Each end of a stator core needs a cover that keeps the coils of a 460 V winding off the steel and in shape. Two go in each motor, 6,000 a year. Heights are from the core's end face.

- Core: bore 70 mm; twelve teeth 10 mm wide, at 0° and every 30°; slots from 38 to 57 mm out along each tooth, with 4 mm openings; four 3 mm holes on a 118 mm circle at 60°, 120°, 240°, 300°.
- Slot liners: 0.3 mm film with 0.1 mm of play along the slot walls, standing out 3.5 mm. They must not slip along the slot.
- Coils: 59 turns of 1.06 mm wire on each tooth, from 38.7 to 56 mm radius.
- Wiring carrier: rests at 14.5 mm; skirt 123 mm inside, 3 mm deep; key 3.8 mm wide, 1.8 mm deep, at 90°.
- Housing bore 128 mm; 130 °C.

Glass-filled PPS keeps its shape at 130 °C and flows into thin walls. The part is moulded, with the mould parted at the face that lies on the core.

Over each tooth runs a spoke 6 mm high. Its top edges have a 2 mm radius, about twice the wire, so the turns bend round them without a sharp corner. The spoke is hollow under the coil, with 1.8 mm sides and roof, to avoid a thick section that would sink there. Its ends stay solid, 3.3 mm thick at the guard and 4.1 mm at the outer wall; they may sink a little, but beside the coil, not under it.

From 3.7 mm up, the spoke is 0.4 mm wider than the tooth on each side. These eaves lap over the liner ends with 0.2 mm to spare and trap them.

Guards 9 mm high at 35.7 mm radius keep turns out of the bore. An outer wall, 1.5 mm thick at its foot, backs the coils and carries the wiring carrier at 14.5 mm, with a notch for its key. Four 2.8 mm pegs locate the part until the coils clamp it.

CAD program (FreeCAD, mm):

```python
"""End insulator."""

from math import cos, radians, sin, tan

import FreeCAD as App
import Part
from FreeCAD import Vector

SLOTS = 12
STATOR_BORE = 70
SLOT_PITCH = 360 / SLOTS
TOOTH_W, SLOT_TOP, SLOT_BOTTOM, SLOT_OPENING, TIP_R = 10, 38, 57, 4, 36.5  # the opening passes a winding needle of 3
PEG_CIRCLE = 118
PEG_ANGLES = (60, 120, 240, 300)
PEG_D = 2.8
PEG_L = 3
SLOT_CORNER_R = 1
LINER_T = 0.3
LINER_PLAY = 0.1
LINER_OVER = 3.5
LINER_END_PLAY = 0.2
LINING = LINER_PLAY + LINER_T
INSULATOR_D, INSULATOR_WALL_R, INSULATOR_WALL, INSULATOR_H = 127, 59.6, 1.5, 14.5
SPOKE_H, SPOKE_R, SPOKE_WALL, GUARD_R, GUARD_W, GUARD_H, NOTCH = 6, 2, 1.8, 35.7, 13, 9, (4, 2)
COIL_FROM = 38.7
COIL_TO = 56
EAVES_FROM, EAVES_TO = COIL_FROM + 0.5, COIL_TO - 0.5


def polar(r, angle):
    return r * cos(radians(angle)), r * sin(radians(angle))


def run(height, angle):
    """How far a face that leans by the angle moves over a height."""
    return height * tan(radians(angle))


def outline(corners, inset=0, z=0):
    """A closed wire through (x, y), or (x, y, radius) where the corner is rounded; only a convex one can be inset."""
    points = [Vector(c[0], c[1], z) for c in corners]
    rounds = []
    for i, (x, y, *radius) in enumerate(corners):
        before = (points[i - 1] - points[i]).normalize()
        after = (points[(i + 1) % len(points)] - points[i]).normalize()
        half = before.getAngle(after) / 2
        inward = (before + after).normalize()
        corner = points[i] + inward * (inset / sin(half))
        r = radius[0] - inset if radius else 0
        rounds.append((r, corner + before * (r / tan(half)), corner + inward * (r / sin(half) - r), corner + after * (r / tan(half))))
    edges = []
    last = rounds[-1][3]
    for r, start, middle, end in rounds:
        edges.append(Part.LineSegment(last, start).toShape())
        if r:
            edges.append(Part.Arc(start, middle, end).toShape())
        last = end
    return Part.Wire(edges)


def prism(corners, height):
    return Part.Face(outline(corners)).extrude(Vector(0, 0, height))


def tapered(corners, height, angle):
    """A prism on the XY plane that narrows towards its top."""
    return Part.makeLoft([outline(corners), outline(corners, run(height, angle), height)], True, True)


def bar(corners, start, length):
    """A bar along the x axis, with its section given as (y, z)."""
    shape = prism(corners, length)
    shape.Placement = App.Placement(Vector(start, 0, 0), App.Rotation(Vector(1, 1, 1), 120))
    return shape


def around(shape, start=0):
    """A copy of the shape for each slot or tooth."""
    return [shape.rotated(Vector(0, 0, 0), Vector(0, 0, 1), start + i * SLOT_PITCH) for i in range(SLOTS)]


def mirrored(corners):
    """The right half of an outline, from bottom to top, completed by the left."""
    return [*corners, *[(-x, *rest) for x, *rest in corners[::-1]]]


def slot_corners():
    """A slot about the x axis, between two parallel-sided teeth; it begins at the back of the tooth tips."""
    a = radians(SLOT_PITCH / 2)

    def beside_tooth(u, v):
        return u * cos(a) + v * sin(a), v * cos(a) - u * sin(a)

    side, r = TOOTH_W / 2, SLOT_CORNER_R
    half = [(TIP_R, -SLOT_OPENING / 2), (*beside_tooth(SLOT_TOP, side), r), (*beside_tooth(SLOT_BOTTOM, side), r)]
    return [*half, (SLOT_BOTTOM / cos(a), 0, r), *[(x, -y, *rest) for x, y, *rest in half[::-1]]]


def open_slot_corners():
    """The slot with its opening, which runs out into the bore."""
    return [(STATOR_BORE / 2 - 2, -SLOT_OPENING / 2), *slot_corners(), (STATOR_BORE / 2 - 2, SLOT_OPENING / 2)]


def make_end_insulator():
    slot, wall, lean = prism(open_slot_corners(), INSULATOR_WALL), INSULATOR_WALL_R, run(INSULATOR_H, 0.6)
    guard = [(GUARD_R, -GUARD_W / 2), (GUARD_R + 1, -GUARD_W / 2), (SLOT_TOP, 0.2 - TOOTH_W / 2), (SLOT_TOP, TOOTH_W / 2 - 0.2), (GUARD_R + 1, GUARD_W / 2),
             (GUARD_R, GUARD_W / 2)]
    eaves = LINER_OVER + LINER_END_PLAY
    spoke = mirrored([(TOOTH_W / 2, 0), (TOOTH_W / 2, SPOKE_H, SPOKE_R)])
    roof = mirrored([(TOOTH_W / 2 + LINING, eaves), (TOOTH_W / 2 + LINING, SPOKE_H, SPOKE_R)])

    # The seam of the bore lies in a slot
    bore = Part.makeCylinder(GUARD_R - 0.2, INSULATOR_WALL).rotated(Vector(0, 0, 0), Vector(0, 0, 1), SLOT_PITCH / 2)
    insulator = Part.makeCylinder(INSULATOR_D / 2, INSULATOR_WALL).cut(bore)
    insulator = insulator.cut(around(slot, SLOT_PITCH / 2)).removeSplitter()
    rim = Part.makeCone(wall + INSULATOR_WALL, wall + INSULATOR_WALL - lean, INSULATOR_H)
    rim = rim.cut(Part.makeCone(wall, wall + lean, INSULATOR_H))
    insulator = insulator.fuse(rim).removeSplitter()

    # A hollow spoke and a guard on each tooth; the spoke's roof laps over the ends of the liners, and keeps them from slipping
    tooth = [bar(spoke, SLOT_TOP - 0.5, wall - SLOT_TOP + 1), bar(roof, EAVES_FROM, EAVES_TO - EAVES_FROM), tapered(guard, GUARD_H, 1)]
    for feature in tooth:
        insulator = insulator.multiFuse(around(feature)).removeSplitter()
    y = TOOTH_W / 2 - SPOKE_WALL
    hollow = tapered([(SLOT_TOP + 1, -y, 1), (SLOT_BOTTOM, -y, 1), (SLOT_BOTTOM, y, 1), (SLOT_TOP + 1, y, 1)], SPOKE_H - SPOKE_WALL, 1)
    insulator = insulator.cut(around(hollow))

    pegs = [Part.makeCone(PEG_D / 2, PEG_D / 2 - run(PEG_L, 1), PEG_L, Vector(*polar(PEG_CIRCLE / 2, angle), 0), Vector(0, 0, -1))
            for angle in PEG_ANGLES]
    insulator = insulator.multiFuse(pegs)

    # The notch clocks the wiring carrier
    notch = Part.makeBox(NOTCH[0], 5, 2 * NOTCH[1], Vector(-NOTCH[0] / 2, wall - 2.5, INSULATOR_H - NOTCH[1]))
    return insulator.cut(notch).removeSplitter()


result = make_end_insulator()
Part.show(result)
```
